Design the upper half of an outdoor conductor clamp; 6,000 a year are needed. The lower half sits on a copper pad 32 mm wide, and heights here count from the pad's top. Its middle ridge is 11 mm high, and on each side a groove, its floor 5 mm high, lies about 15.5 mm from the bolt line. Its side walls have two gaps 17 mm wide, centred 15.5 mm either way from the middle. Two M10 bolts, 44.45 mm apart along the conductors, stand 49 mm high and take a washer and nut 10.9 mm tall, pulling 12.5 kN each. The piece must press on two 15.8 mm conductors, or on one of up to 20.3 mm in either groove, and let no strand escape.

One conductor lifts only one side, so this half has to tilt as well as rise. Its bolt holes are therefore slots, 31 mm across the conductors and 12 mm wide.

The crown is 28.5 mm high. That leaves 49 − 28.5 − 10.9 = 9.6 mm of lift on full nuts, against about 8.6 mm for the largest single conductor. The crown is flat along the middle, to seat the washers.

Two 14 mm fingers on each side drop through the lower half's gaps to 6 mm below the pad's top. They hang 9 mm clear of the pad's edges and still close the sides when the cap is raised.

The piece is gravity die cast in A356, which gives the arched grooves, fingers and slots in one step. The slots are cored and everything has 2° of draft. The bolts load the metal beside the slots heavily, so the castings need T6 heat treatment.

CAD program (build123d, mm):

```python
"""Clamp cap."""

from build123d import *

PAD_PITCH = 44.45
CLAMP_L, CLAMP_H, CLAMP_DRAFT, LEDGE_H = 77, 28.5, 2, 11
FINGER_PITCH = 31
FINGER_GAP = 17
FINGER_DROP = 6
CAP_ROOT = 23.5
CAP_SECTION = [(6, LEDGE_H, 2), (15.5, 16.5, 9), (21.5, 8.5, 1), (24.5, 8.5, 1), (25.5, -FINGER_DROP, 1.5), (29, -FINGER_DROP, 1.5), (30.5, 9, 14), (12, CLAMP_H, 12)]
CAP_SLOT_L, CAP_SLOT_W = 31, 12


def rounded(corners):
    """A face through corners (x, y) or (x, y, radius)."""
    with BuildSketch() as face:
        Polygon(*[corner[:2] for corner in corners], align=None)
        for x, y, *radius in corners:
            if radius:
                fillet(face.vertices().sort_by_distance((x, y, 0))[0], radius[0])
    return face.sketch


def mirrored(half):
    """The corners of one half, and their mirror images."""
    return half + [(-x, *rest) for x, *rest in reversed(half)]


def clamp_half(section, notches, root, floor):
    """A grooved casting with notches at both sides for the other half's fingers."""
    with BuildPart() as half:
        with BuildSketch(Plane.XY.offset(floor)) as plan:
            Rectangle(CLAMP_L, CLAMP_L)
            with GridLocations(FINGER_PITCH, CLAMP_L, notches, 2):
                Rectangle(FINGER_GAP, CLAMP_L - 2 * root, mode=Mode.SUBTRACT)
            fillet(plan.vertices(), 2)
        extrude(amount=CLAMP_H - floor + 1, taper=CLAMP_DRAFT)
        with BuildSketch(Plane.YZ):
            add(rounded(mirrored(section)))
        extrude(amount=CLAMP_L, both=True, mode=Mode.INTERSECT)
    return half.part


with BuildPart() as cap:
    add(clamp_half(CAP_SECTION, 3, CAP_ROOT, -FINGER_DROP))
    with BuildSketch(Plane.XY.offset(CLAMP_H)), GridLocations(PAD_PITCH, 0, 2, 1):
        SlotOverall(CAP_SLOT_L, CAP_SLOT_W, rotation=90)  # the cap tilts on a single conductor
    extrude(amount=-CLAMP_H, taper=CLAMP_DRAFT, mode=Mode.SUBTRACT)

result = cap.part
```
